In a wet clutch, this lining is bonded to each side of a 90 mm steel disc and rubs on plain steel discs with a 66 mm bore and a rim beyond 90 mm. Inside it, on the same steel disc, sits a wave spring 59 mm across. The pack is clamped with 7.3 kN, and one face passes up to 35 N m. Cooling oil arrives from the shaft and has to get out past the rim even while the clutch is clamped. Each clutch uses 14, which makes 56,000 a year.

Oil has to cross a clamped joint, so the lining needs its own channels. I cut twelve slots, 1.5 mm wide, right through the thickness and out at the rim. They start 32 mm from the axis, 1 mm inside the bore of the mating discs, so oil can enter them with the pack closed. A closed inner rim, 1.5 mm wide, joins the twelve pads into one piece that can be handled and bonded at once.

The material is wet friction paper, impregnated and cured, 0.5 mm thick. The ring is 90 mm outside and 61 mm inside, 1 mm clear of the spring all round. The rubbing part, less its slots, is about 2,720 mm², so the paper sees 2.7 MPa. Ring and slots are cut together on a steel-rule die, which is cheap for a soft sheet, and the slots' outer corners are rounded 0.5 mm.

The part in CadQuery (millimetres):

```python
"""Facing."""

from math import hypot
import cadquery as cq

FACING = 0.5
DISC_D, FACING_BORE, SPACER_BORE = 90, 61, 66
OIL_SLOTS, OIL_SLOT, OIL_SLOT_FROM = 12, 1.5, 32  # they start inside the spacer discs' bore, so oil passes through the clamped pack

result = (
    cq.Workplane("XY")
    .circle(DISC_D / 2)
    .circle(FACING_BORE / 2)
    .extrude(FACING)
    .polarArray(OIL_SLOT_FROM + DISC_D / 4, 180 / OIL_SLOTS, 360, OIL_SLOTS)
    .slot2D(DISC_D / 2, OIL_SLOT)
    .cutBlind(FACING)
    .edges("|Z")
    .filter(lambda e: hypot(e.Center().x, e.Center().y) > SPACER_BORE / 2 and abs(e.Center().y) > 1)
    .fillet(0.5)
)
```
